- Carries fresh pipette tips, a rinse trough, tube racks and a waste-bag frame on an instrument's deck.
- Datum: front left corner of its place, at deck level (X right, Y back).
- Deck threads M4: (35, 39), (19, 353.5), (65, 353.5).
- Tube racks stand low at the left, in a 1.5 mm tray that the two rear deck screws also hold, on 4 mm pins at X27.4 and X64.6, Y112.5, then every 64.2 mm, four rows.
- Tip carrier seats 90 mm up: M4 at (142, 30) and (142, 356). Tips, 6 mm thick, hang to 17 mm above the deck, on centres from X133 to X151 and Y53 to Y332.
- Trough, same level, 20 mm wide: M4 from below at (109, 23) and (109, 321); 16.2 mm drain fitting at (109, 296).
- Bag frame bears on an upright face at X86: M4 at Y18 and Y70, 18 mm up.
- Loads: 50 N down on any tip; 30 N up on the frame at (23, 55).
- Room: X174, Y378.
- Wet; 150 a year.

Two levels and an upright face between them suggest one folded sheet. A blank of 3 mm aluminium 5052-H32 with three bends gives a low floor, a wall, a table 90 mm up and a right leg. It is powder coated against spills.

The stand is 171 × 370 mm. All three deck screws are in the open floor at the left, where a driver reaches them. The stripping pull comes through the bag frame and bends the wall's foot: 30 N × 63 mm over 50 mm of sheet is 25 MPa. The right leg only rests, because the tips press down.

A window of 28 × 290 mm lets the tips hang through the table. If all 50 N acts on its left edge, 39 mm from the wall, and 50 mm of strip shares it, the stress is 1,950 / 75 = 26 MPa.

An 18 mm hole passes the drain fitting. The eight rack pins press into reamed holes. Clinch nuts serve the bag frame and the tip carrier, since 3 mm of aluminium gives a short thread.

The model, in build123d:

```python
"""Tip stand, in the instrument's coordinates: the brief's datum lies at (-287, -396, 90)."""

from build123d import *

UP = (0, 0, 1)
DOWN = (0, 0, -1)
LEFT = (-1, 0, 0)
RIGHT = (1, 0, 0)
BACK = (0, 1, 0)
BOTH = (-1, 1)
UNDER = (Align.CENTER, Align.CENTER, Align.MAX)
CLEAR = {2.5: 2.9, 3: 3.4, 4: 4.5, 5: 5.5, 6: 6.6, 8: 9}
CLINCH = {3: (4.2, 6.3, 1.5), 4: (5.4, 7.9, 2), 5: (6.4, 8.7, 2)}  # shank, body, height
PRESS = 0.02  # a reamed hole lies so much under its pin
T, SIDE_T = 1.5, 2  # sheet of the tube tray and of the tip carrier, which lie on the stand
DECK_Z = 90
LOCATOR_D = 4
STATION_X0, STATION_WALL, STATION_X1, STATION_Y0, STATION_Y1, STATION_Z, STATION_T = -287, -201, -116, -396, -26, 180, 3
TROUGH_X = -178
TROUGH_Y0 = -380
TROUGH_Y1 = -68
DRAIN_Y = -100
TIP_X = -145
TIP_Y = -343
TIP_GRID = 9
TIP_ROWS = 32
TIP_MID, TIP_FIELD = TIP_Y + (TIP_ROWS - 1) * TIP_GRID / 2, (28, TIP_ROWS * TIP_GRID + 2)
CARRIER_Y0 = -376
CARRIER_Y1 = -30
TUBE_TRAY_Y0 = -309
TUBE_RACK_PITCH = 64.2
TUBE_RACK = (78, 63.6, 75)
TUBE_PITCH = 18.6


def facing(way, *points):
    """Places whose z axis points the given way."""
    return [Plane(p, x_dir=BACK if way[0] else RIGHT, z_dir=way).location for p in points]


def deeper(places, depth):
    return [p * Pos(0, 0, -depth) for p in places]


def within(frames, places):
    return [frame * p for frame in frames for p in places]


STATION_SCREW = facing(UP, (-252, -357, DECK_Z + STATION_T))
TUBE_TRAY_SCREWS = facing(UP, *[(x, -42.5, DECK_Z + STATION_T + T) for x in (-268, -222)])
FRAME_SCREWS = facing(LEFT, *[(STATION_WALL - STATION_T, y, 108) for y in (-378, -326)])
TROUGH_SCREWS = facing(DOWN, *[(TROUGH_X, y, STATION_Z - STATION_T) for y in (TROUGH_Y0 + 7, TROUGH_Y1 - 7)])
CARRIER_SCREWS = facing(UP, *[(TIP_X, y, STATION_Z + SIDE_T) for y in (CARRIER_Y0 + 10, CARRIER_Y1 - 10)])
TUBE_RACKS = [Pos(STATION_WALL - 1 - TUBE_RACK[0] / 2, TUBE_TRAY_Y0 + 2 * T + TUBE_RACK[1] / 2 + k * TUBE_RACK_PITCH, DECK_Z + STATION_T + T) for k in range(4)]
TUBE_KEYS = [Pos(side * TUBE_PITCH, -TUBE_PITCH / 2, 0) for side in BOTH]  # off centre: a rack that is turned round stands on them
TUBE_PINS = within(TUBE_RACKS, TUBE_KEYS)


def cut_out(plane, shape, depth):
    extrude(plane * shape, amount=depth, dir=-plane.z_dir, mode=Mode.SUBTRACT)


def rounded(width, height, radius, places=(Location(),)):
    with BuildSketch() as sketch:
        with Locations(*places):
            RectangleRounded(width, height, radius)
    return sketch.sketch


def holes(places, d, depth, start=0):
    with Locations(*deeper(places, start)):
        Cylinder(d / 2, depth, align=UNDER, mode=Mode.SUBTRACT)


def clinch_holes(places, d):
    holes(places, CLINCH[d][0], 10)


def folded(line, t, r=None):
    """Section of a bent sheet: one face follows the line, and the metal lies to its left."""
    outer = [Vector(p) for p in line]
    ways = [(b - a).normalized() for a, b in zip(outer, outer[1:])]
    normals = [Vector(-w.Y, w.X) for w in (ways[0], *ways, ways[-1])]
    inner = [p + (a + b) * (t / (1 + a.dot(b))) for p, a, b in zip(outer, normals, normals[1:])]
    with BuildSketch() as section:
        Polygon(*[(p.X, p.Y) for p in outer + inner[::-1]], align=None)
        for k in range(1, len(outer) - 1):
            convex, concave = (outer[k], inner[k]) if ways[k - 1].cross(ways[k]).Z > 0 else (inner[k], outer[k])
            fillet(section.vertices().sort_by_distance(convex)[0], (r or t) + t)
            fillet(section.vertices().sort_by_distance(concave)[0], r or t)
    return section.sketch


def tip_window(z, depth):
    cut_out(Plane.XY.offset(z), rounded(*TIP_FIELD, 3, [Pos(TIP_X, TIP_MID)]), depth)


t = STATION_T
line = [(STATION_X0, DECK_Z), (STATION_WALL + t, DECK_Z), (STATION_WALL + t, STATION_Z - t), (STATION_X1 - t, STATION_Z - t), (STATION_X1 - t, DECK_Z)]
with BuildPart() as stand:
    extrude(Plane.XZ.offset(-STATION_Y0) * folded(line, t), amount=STATION_Y1 - STATION_Y0, dir=BACK)
    tip_window(STATION_Z, t)
    holes(STATION_SCREW + TUBE_TRAY_SCREWS, CLEAR[4], t + T)
    holes(TROUGH_SCREWS, CLEAR[4], t)
    holes([Pos(TROUGH_X, DRAIN_Y, STATION_Z)], 18, t)
    holes(TUBE_PINS, LOCATOR_D - PRESS, t, T)
    clinch_holes(FRAME_SCREWS + CARRIER_SCREWS, 4)

result = stand.part
```
